To let cans and bottles in, a sweeper lifts a flap ahead of its roller, which also carries the rubber front skirt; 200 are needed a year. From the hinge axis, two bought hinges lie on its front face, 5 mm behind the axis, with M5 screws 20 mm down, 182 and 218 mm either side of centre, and the skirt's three M5 screws sit 55 mm down at the centre and 260 mm either side. It swings 75° forward between walls 632 mm apart, below a wall that ends 2 mm above the axis; an actuator turns it with up to 36 N m through two ears at its middle, among grit and water.

Everything fixes to the front face, so a flat plate is enough: 6 mm S235, laser cut, 628 mm wide and 68 mm high. That leaves 2 mm at each side wall. The top edge is 2 mm below the hinge axis, and the rubber covers most of the way to the road.

The actuator's torque enters in the middle. Shared to both sides, 18 N m would twist a 3 mm plate to 18,000 / (68 × 3² / 3) = 88 MPa, against a shear yield of about 136. A bottle jammed at one end would take all 36 N m and reach 176 MPa. It would also push on the lower corner with 36,000 / 70 = 514 N, 96 mm outside the last hinge screw, and bend the plate there to 514 × 96 / (68 × 3² / 6) = 484 MPa, against a yield of 235. So a 3 mm plate would fold in the very work it is for. This one is 6 mm thick, with the added 3 mm behind; that brings the two stresses down to 44 and 121 MPa.

The hinge holes are tapped M5 in the sheet. The skirt is a wearing part whose screws come out often, which would call for steel rivet nuts in a thin sheet. In the 6 mm plate its three holes are tapped M5 instead: it is too thick for these nuts, and gives thread enough of its own.

CAD program (build123d, mm):

```python
"""Flap. Carries the front skirt, and swings forward to let cans, bottles and heaps of leaves in.

x runs across from the middle, y back from the sweeper's nose, z up from the road; the hinge axis lies at y = 778, z = 135.
"""

from build123d import *

SIDES = (1, -1)
RIGHT = (1, 0, 0)
BACK = (0, 1, 0)
UP = (0, 0, 1)

HINGE_HOLES = (20, 18)
TUNNEL_X = 316
TUNNEL_Y = (783, 1150)
TUNNEL_Z = 65
FLAP_T = 6  # a bottle jammed at one end would fold a 3 mm plate
FLAP_Z = 135
FLAP_HINGE_X = 200
SKIRT_Z = 80
PLANES = {"x": (Plane.YZ, RIGHT), "y": (Plane.XZ, BACK), "z": (Plane.XY, UP)}
CUT = Mode.SUBTRACT


def oblong(w, h, r=0, centre=(0, 0)):
    with BuildSketch() as sketch:
        with Locations(centre):
            if 2 * r >= min(w, h):
                SlotOverall(max(w, h), min(w, h), rotation=90 * (h > w))
            elif r:
                RectangleRounded(w, h, r)
            else:
                Rectangle(w, h)
    return sketch.sketch


def laid(axis, at, sketch):
    """A sketch square to an axis; its two coordinates are the other two of x, y, z."""
    plane, way = PLANES[axis]
    return Pos(Vector(way) * at) * (plane * sketch)


def slab(axis, sketch, span, mode=Mode.ADD):
    """Extrudes a sketch along an axis, from one end of the span to the other."""
    extrude(laid(axis, min(span), sketch), max(span) - min(span), dir=PLANES[axis][1], mode=mode)


def pegs(axis, spots, d, span, mode=Mode.ADD):
    plane, way = PLANES[axis]
    with Locations(*(Pos(Vector(way) * (sum(span) / 2)) * plane.location * Pos(*spot) for spot in spots)):
        Cylinder(d / 2, abs(span[1] - span[0]), mode=mode)


def holes(axis, spots, d, span):
    pegs(axis, spots, d, span, CUT)


def hinge_holes(s):
    """Of the leaf on side s of a hinge's axis: across and along."""
    return [(s * HINGE_HOLES[0], j * HINGE_HOLES[1]) for j in SIDES]


END_SKIRT_X = [k * 260 for k in (-1, 0, 1)]


def flap_hinge_holes(s):
    return [(x + along, FLAP_Z + across) for x in (FLAP_HINGE_X, -FLAP_HINGE_X) for across, along in hinge_holes(s)]


span = (TUNNEL_Y[0], TUNNEL_Y[0] + FLAP_T)
with BuildPart() as flap:
    slab("y", oblong(2 * TUNNEL_X - 4, FLAP_Z - 2 - TUNNEL_Z, 4, (0, (FLAP_Z - 2 + TUNNEL_Z) / 2)), span)
    holes("y", flap_hinge_holes(-1), 5, span)
    holes("y", [(x, SKIRT_Z) for x in END_SKIRT_X], 5, span)  # tapped M5, like the hinges' holes

result = flap.part
```
